Between two microplates on a warm, shaking block stands a support for the spring blade that holds both plates down. From the block's top face as z 0, it fixes with thread lock into an M8 x 1 thread through the 6 mm block, with a heater glued across the underside, and offers the blade a level seat at z 11. A knob with an M4 stud reaching down to z -5.4 draws the blade onto it and must still hold after being backed off 7.7 mm; a lifting spring 8.5 mm in diameter has to disappear below the seat when squeezed to 5.5 mm. The blade can pull up with 11 N at 49 mm to one side, the plates leave 26 mm between them, ethanol is wiped over everything, and 1,500 are made yearly.

Everything here shares one axis, so this is a turned part. Stainless 303 cuts well and stands ethanol.

The M8 stud is 5.5 mm long and ends 0.5 mm short of the heater. The post has no flats and is screwed down by its collar; without the thread lock it could turn out of the block with a tight knob. A 13 mm shoulder seats on the block, and an 18 mm collar gives the blade a broad seat while staying 4 mm from the plates on each side.

The spring drops into a socket 9 mm wide and 5.5 mm deep, so the blade closes flat on the collar. Below it the M4 thread runs right through the stud, 11 mm in all. With the knob backed off 7.7 mm, about 3 mm of thread is still engaged.

The weakest section is the relief above the M8 thread, 6.4 mm outside and 4 mm inside. A one-sided pull of 11 N x 49 mm gives 539 / 21.8 mm³ = 25 MPa there, which is low.

CAD program (OpenSCAD, mm):

```openscad
// Clamp post.

$fn = 96;

BLOCK_T = 6;
POST_D = 13;
POST_H = 11;
COLLAR_D = 18;
COLLAR_H = 2;
POST_THREAD = 8;
POST_STUD = BLOCK_T - 0.5;
POST_SOCKET = 9;
SOCKET_DEPTH = 5.5;

post = POST_D / 2;
collar = COLLAR_D / 2;
stud = POST_THREAD / 2;
socket = POST_SOCKET / 2;

// A solid of revolution about z, from its (radius, z) outline.
module turned(points) {
    rotate_extrude() polygon(points);
}

turned([
    [2, -POST_STUD],
    [stud - 0.6, -POST_STUD],
    [stud, 0.6 - POST_STUD],
    [stud, -1.5],
    [stud - 0.8, -1.5],
    [stud - 0.8, 0],
    [post, 0],
    [post, POST_H - COLLAR_H],
    [collar, POST_H - COLLAR_H],
    [collar, POST_H - 0.5],
    [collar - 0.5, POST_H],
    [socket, POST_H],
    [socket, POST_H - SOCKET_DEPTH],
    [2, POST_H - SOCKET_DEPTH]
]);
```
